Ties the top of a foot-mounted worm reducer to the base plate it stands on. 150 a year. All sizes are from the reducer's output axis.

- Reducer: flat top 187.5 mm above, ending 146 mm ahead. Two 16 mm holes lie 100 mm ahead and 60 mm to each side, in a 15.5 mm wall that is open beneath. An oil plug stands out to 149 mm ahead.
- Base plate: upright front edge 156 mm ahead, from 172.5 to 204.5 mm below. It has two M10 threads at mid-thickness, 50 mm to each side.
- Shims under the reducer are ground to suit, so its height varies slightly.
- Load: at most 2,040 N m of reaction torque, either way. About the rear foot bolts, 260 mm behind the tie, that lifts the front with 7.8 kN.
- Room: a swinging cradle comes within 171 mm ahead, about 180 mm above the axis.

The stay has to hold down the reducer's front end in a narrow space: the oil plug reaches 149 mm and the cradle comes to 171 mm. A flat strap fits there, so I bend one 8 mm S235 plate, 160 mm wide, into an L. Its upright leaf lies between 156 and 164 mm, which leaves 7 mm on each side.

The bend's inside radius is 10 mm and starts where the casing ends, at 146 mm, so the top leaf lies flat on the reducer.

When the front lifts, the casing's edge pushes the leaf up 14 mm from the strap's middle. 7,800 N x 14 mm over 160 x 8²/6 mm³ gives 64 MPa, well inside S235.

The top holes are tapped M14. Bolts come up through the reducer's open wall, without nuts. The lower holes are 11 mm for M10 screws; that play takes up the shims' differences. All holes are made after bending.

The part in OpenSCAD (millimetres):

```openscad
// Reducer stay. Ties the top of the worm reducer to its base plate; its origin is on the reducer's output axis.

$fn = 96;
eps = 0.01;

BOX_130_L = 292;
BOX_130_FOOT = 147.5;
BOX_130_TOP = 187.5;
BOX_130_ALONG = 200;
BOX_130_ACROSS = 120;
BASE_T = 32;
REDUCER_PAD_H = 23;
SHIM_T = 2;
BOX_LIFT = REDUCER_PAD_H + SHIM_T;
SHAFT_RISE = BOX_LIFT + BOX_130_FOOT;
STAY_T = 8;
STAY_R = 10;
STAY_W = 160;
STAY_BACK = 60;
STAY_SCREW_PITCH = 100;
STAY_HOLE = 11;
STAY_X = BOX_130_L / 2 + STAY_R;  // from the reducer's output axis

foot = -SHAFT_RISE - BASE_T;

// Points of an arc about c, from angle a to angle b.
function arc(c, r, a, b, n = $fn / 4) =
    [for (i = [0 : n]) let (t = a + (b - a) * i / n) c + r * [cos(t), sin(t)]];

// The section of a sheet of thickness t, with a bend of inside radius r.
// It runs from x = back to the bend, then down to y = low; inner is the inside corner.
module bent(back, inner, low, t, r) {
    c = inner - [r, r];
    polygon(concat(
        [[back, inner.y + t]],
        arc(c, r + t, 90, 0),
        [[inner.x + t, low], [inner.x, low]],
        arc(c, r, 0, 90),
        [[back, inner.y]]
    ));
}

difference() {
    rotate([90, 0, 0])
        linear_extrude(STAY_W, center = true)
            bent(STAY_BACK, [STAY_X, BOX_130_TOP], foot + 1, STAY_T, STAY_R);

    for (s = [-1, 1]) {
        translate([BOX_130_ALONG / 2, s * BOX_130_ACROSS / 2, BOX_130_TOP - eps])
            cylinder(d = 14, h = STAY_T + 2 * eps);

        translate([STAY_X - eps, s * STAY_SCREW_PITCH / 2, foot + BASE_T / 2])
            rotate([0, 90, 0])
                cylinder(d = STAY_HOLE, h = STAY_T + 2 * eps);
    }
}
```
